This catch holds an artificial knee straight in the shower. Sizes count from the centre of its 8 mm shaft, with the knee straight and locked.

- It turns with the shaft, in a slot 10.4 mm wide whose flat roof lies 8 mm up.
- It catches under a fixed aluminium lip: underside 16 mm down, rear edge 0.5 mm behind the centre, in a gap 10.8 mm wide.
- Load: 2.4 kN, pulling the catch down from its shaft. It must not open by itself.
- To unlock, it swings 36 degrees, its lower end to the rear. The roof may stop it at both ends.
- The knee's 10 mm axle crosses the slot, 30 mm behind and 6 mm down. The swinging catch must clear it.
- A 1.2 mm thick strut pushes on a 2.5 mm pin, 11.5 mm behind and 3.4 mm down.
- If set early, it must slide down over the lip's ramp and latch.
- Wet use, rinsed afterwards.
- 300 a year.

A hook whose face lies almost straight below the shaft gets little opening moment from the load. The middle of the face is 0.5 mm ahead of the shaft, and friction on the face outweighs that. The face is 16.15 mm down, which leaves 0.15 mm of play, and bears on 2 x 10 mm of lip at 120 MPa.

The pull runs about 8 mm ahead of the shank's middle. At its narrowest it is 9.5 x 10 mm, less a cut 1.4 mm wide and 3 mm deep that the saw for the tail's slit leaves in its rear. That gives 26 MPa of tension and 129 of bending. With the notch effect of the throat I estimate 225 MPa, more than the 205 at which 316 may yield. So the pawl is milled from 420 bar and hardened, and its bore is ground afterwards. The throat opens from a 2 mm round into one of 4.5 mm to spread the stress.

Two rounded corners on the hub meet the roof at the ends of the 36 degrees, so no separate stops are needed. Swung right back, the catch clears the axle by 1.5 mm. The tail has a 1.4 mm sawn slit for the strut. A 2 mm pin through hub and shaft makes them turn together. The rounded chin slides on the ramp.

CAD program (FreeCAD, mm):

```python
"""Pawl, drawn about its shaft's centre, with x to the rear and z up.

LIP_REAR, LIP_UNDER, FORK_ROOF, LOCK_AT and STRUT_PIN_AT count from the knee's axle instead. LOCK_AT is the shaft, and STRUT_PIN_AT the fixed pin that the strut slides on.
"""

import math
import FreeCAD as App
import Part
from FreeCAD import Vector

PIN_BOND = 0.05
LIP_REAR = -29.5
LIP_UNDER = -10
FORK_ROOF = 14
LOCK_AT, LOCK_THROW, DEAD_CENTRE = (-30, 6), 36, 23
LOCK_SHAFT_D = 8
PAWL_W, PAWL_HUB_R, PAWL_HEEL, PAWL_EDGE_R = 10, 6.5, 8, 2
PAWL_CHIN, PAWL_BACK, PAWL_WAIST, PAWL_THROAT = (6, -23, 5), (9.5, -17, 6), (14, -8.5, -2), (-1.5, -12.6, -4.5)  # its rounds: x, z, radius
HOOK_TIP, HOOK_TIP_R, HOOK_PLAY, HOOK_R = -2, 0.5, 0.15, 2  # from the lip's edge, the hook's face rounds up into the wider throat
TAIL_L, TAIL_R, TAIL_SLIT_W, TAIL_SLIT_L, TAIL_SAW_D = 12, 3, 1.4, 4, 25  # the pawl's tail, slit for the strut
STRUT_PIN_AT = (-3, 9)
STRUT_PIN_D = 2.5
CROSS_PIN_D = 2
CROSS_PIN_LEAN = 35


def sin(degrees):
    return math.sin(math.radians(degrees))


def cos(degrees):
    return math.cos(math.radians(degrees))


TAIL_ANGLE = math.degrees(math.atan2(STRUT_PIN_AT[1] - LOCK_AT[1], STRUT_PIN_AT[0] - LOCK_AT[0])) - DEAD_CENTRE
TAIL = (TAIL_L * cos(TAIL_ANGLE), TAIL_L * sin(TAIL_ANGLE))
CROSS_PIN_WAY = Vector(sin(180 + CROSS_PIN_LEAN), 0, cos(180 + CROSS_PIN_LEAN))
OUTWARD = Vector(0, 1, 0)


def belt(circles):
    """A flat shape drawn anticlockwise round circles (x, z, radius); a negative radius is a hollow, 0 a corner."""
    ways = []
    for (x0, z0, r0), (x1, z1, r1) in zip(circles, circles[1:] + circles[:1]):
        ways.append(math.degrees(math.atan2(z1 - z0, x1 - x0) + math.asin((r0 - r1) / math.hypot(x1 - x0, z1 - z0))))

    def rim(circle, way):
        return Vector(circle[0] + circle[2] * sin(way), 0, circle[1] - circle[2] * cos(way))

    edges = []
    for k, circle in enumerate(circles):
        before, after = ways[k - 1], ways[k]
        if circle[2]:
            turn = (after - before) % 360 - (360 if circle[2] < 0 else 0)
            edges.append(Part.Arc(rim(circle, before), rim(circle, before + turn / 2), rim(circle, after)).toShape())
        edges.append(Part.LineSegment(rim(circle, after), rim(circles[(k + 1) % len(circles)], after)).toShape())
    return Part.Face(Part.Wire(edges))


def pawl_outline():
    """The hook bears almost straight below its shaft, so friction outweighs the load's small opening moment. Toe and heel meet the fork's roof at the two ends of the throw."""
    roof, hook, r = FORK_ROOF - LOCK_AT[1], LIP_UNDER - LOCK_AT[1] - HOOK_PLAY, PAWL_EDGE_R
    heel = (roof - r - PAWL_HEEL * sin(LOCK_THROW)) / cos(LOCK_THROW)
    return belt([(HOOK_TIP + HOOK_TIP_R, hook - HOOK_TIP_R, HOOK_TIP_R), PAWL_CHIN, PAWL_BACK, PAWL_WAIST, (*TAIL, TAIL_R), (PAWL_HEEL, heel, r),
                 (-r, roof - r, r), (0, 0, PAWL_HUB_R), PAWL_THROAT, (LIP_REAR - LOCK_AT[0], hook + HOOK_R, -HOOK_R)])


def tail_saw(back=0):
    """The centre of the saw that slits the tail, at its full depth or drawn back."""
    out = TAIL_SAW_D / 2 - TAIL_SLIT_L + back
    return TAIL[0] + out, TAIL[1]


def disc(diameter, length, centre, way):
    """A cylinder that reaches half its length each way from its centre."""
    return Part.makeCylinder(diameter / 2, length, centre - way * (length / 2), way)


THROUGH = 100  # longer than the pawl any way

pawl = pawl_outline().translated(OUTWARD * (-PAWL_W / 2)).extrude(OUTWARD * PAWL_W)
saw_x, saw_z = tail_saw()
pawl = pawl.cut(disc(LOCK_SHAFT_D, THROUGH, Vector(0, 0, 0), OUTWARD))
pawl = pawl.cut(disc(CROSS_PIN_D, THROUGH, Vector(0, 0, 0), CROSS_PIN_WAY))
pawl = pawl.cut(disc(STRUT_PIN_D + PIN_BOND, THROUGH, Vector(TAIL[0], 0, TAIL[1]), OUTWARD))
pawl = pawl.cut(disc(TAIL_SAW_D, TAIL_SLIT_W, Vector(saw_x, 0, saw_z), OUTWARD))

result = pawl.removeSplitter()
Part.show(result)
```
